- Presses a 40 mm loudspeaker onto its foam seal in the back of a toy robot.
- Datum: centre of the magnet's flat back, mm.
- Speaker: 24 g, magnet 22 across. Its front edge and the seal sit in a round seat of the shell, 40.5 across and 4 deep, which stops it from moving sideways.
- Two bosses in the shell, 5.2 across with 2.05 pilots, end level with the magnet's back, 26 to the left and right.
- Seal: a ring 40 outside and 33.6 inside, 1.5 thick and 1.05 when fully seated. It then pushes back with about 18 N.
- Two screw tubes, 9.1 across, run past at 33 to each side and 8 above; keep clear of them.
- The speaker must not rattle at full volume or shift in a fall.
- Yearly need: 100,000.

The magnet and both bosses end in one plane, so a straight bar with a flat face does the job. It is 63 mm long and 11 mm wide with round ends, which pass the screw tubes with about 0.6 mm to spare. Two holes of 2.9 mm take the screws.

Stiffness matters more than strength. A flat strip of 1.8 mm would bow and leave the seal loose. A rim 1.2 mm thick, standing 3 mm above the strip, raises its second moment from about 5 to 43 mm⁴.

It still gives a little. With freely resting ends, bar and foam would share the 0.45 mm of squeeze about equally. The screw heads hold the ends and improve on that, but the seal should be checked on first samples.

ABS, injection moulded and parted at the flat face; the rim's sides lean by 1 degree for release.

The part in build123d (millimetres):

```python
"""Speaker clamp."""

from build123d import *

INNER_WALL = 1.8
RIB = 1.2
CLEAR_D = 2.9
CLAMP_X = 26

with BuildPart() as part:
    with BuildSketch():
        SlotCenterToCenter(2 * CLAMP_X, 11)
    extrude(amount=4.8, taper=1)
    with BuildSketch(Plane.XY.offset(4.8)):
        SlotCenterToCenter(2 * CLAMP_X, 11 - 2 * RIB - 0.2)
    extrude(amount=INNER_WALL - 4.8, taper=1, mode=Mode.SUBTRACT)
    with Locations((CLAMP_X, 0), (-CLAMP_X, 0)):
        Cylinder(CLEAR_D / 2, 10, mode=Mode.SUBTRACT)

result = part.part
```
